The upper front pivot of a four-bar prosthetic knee needs a shaft on which one link swings through 125° at each deep bend, for 3 million steps, greased for life; we build 600 knees a year. From the middle of the knee, the outer link's two cheeks hold it in 10 mm bores between ±25.5 and ±30.6 mm, and the inner link turns on it in two caged needle bearings without inner rings, 10 mm bore and 12 mm long, centred at ±17.75 mm. Caps 1.2 mm thick lie against the cheeks' seats at ±30.6 mm, each drawn down by an M4 × 8 countersunk screw whose head reaches through the cap, and at worst each bearing presses with 5.9 kN.

The needles run straight on the shaft, so its surface is a bearing race: 100Cr6, turned, hardened and ground to 9.99 mm. That leaves 0.01 mm of play in the cheeks.

Each bearing's load acts 10.3 mm inside the middle of its cheek. The bending moment is 5.9 kN × 10.3 mm = 61 N m, and 61 N m / 98 mm³ = 620 MPa, which hardened bearing steel carries. An 8 mm shaft would see twice that.

At 61.2 mm long, the shaft ends flush with the cheeks' seats, so the caps close both ends. Each end has an M4 thread 8 mm deep. Its mouth is countersunk to 7 mm, because the screw's head is taller than the cap and runs on into the shaft. The outside is plain from end to end, with 0.3 mm chamfers, so the shaft slides in from either side through both bearings.

CAD program (CadQuery, mm):

```python
"""Shaft A."""

import cadquery as cq

FRONT_BEARING = (10, 14, 12)
SHAFT_PLAY = 0.01
LEAD = 0.3  # lead-in of bores and shafts
PITCH = {1.6: 0.35, 2: 0.4, 2.5: 0.45, 3: 0.5, 4: 0.7, 5: 0.8, 6: 1, 8: 1.25}
EGG_X = 31.8
DARK_CAP_T = 1.2
DARK_CAP_SCREW = (4, 8)
DARK_CAP_SINK = 9
FRONT_SHAFT_D = FRONT_BEARING[0]

half = EGG_X - DARK_CAP_T
thread, depth = DARK_CAP_SCREW
sink = DARK_CAP_SINK - 2 * DARK_CAP_T + 0.4
pitch = PITCH[thread]

r = thread / 2
core = (thread - pitch) / 2
lead = (sink - thread) / 2
end = depth + 2.5 * pitch

# half section of the countersunk, tapped bore in the upper end
bore = (
    cq.Workplane("XZ")
    .polyline([
        (0, half + 0.01),
        (r + lead, half + 0.01),
        (r + lead, half),
        (r, half - lead),
        (r, half - depth),
        (core, half - depth),
        (core, half - end),
        (0, half - end - 0.6 * core),
    ])
    .close()
    .revolve(360, (0, 0), (0, 1))
)

result = (
    cq.Workplane("XY")
    .circle((FRONT_SHAFT_D - SHAFT_PLAY) / 2)
    .extrude(half, both=True)
    .faces("<Z or >Z")
    .edges()
    .chamfer(LEAD)
    .cut(bore)
    .cut(bore.mirror("XY"))
)
```
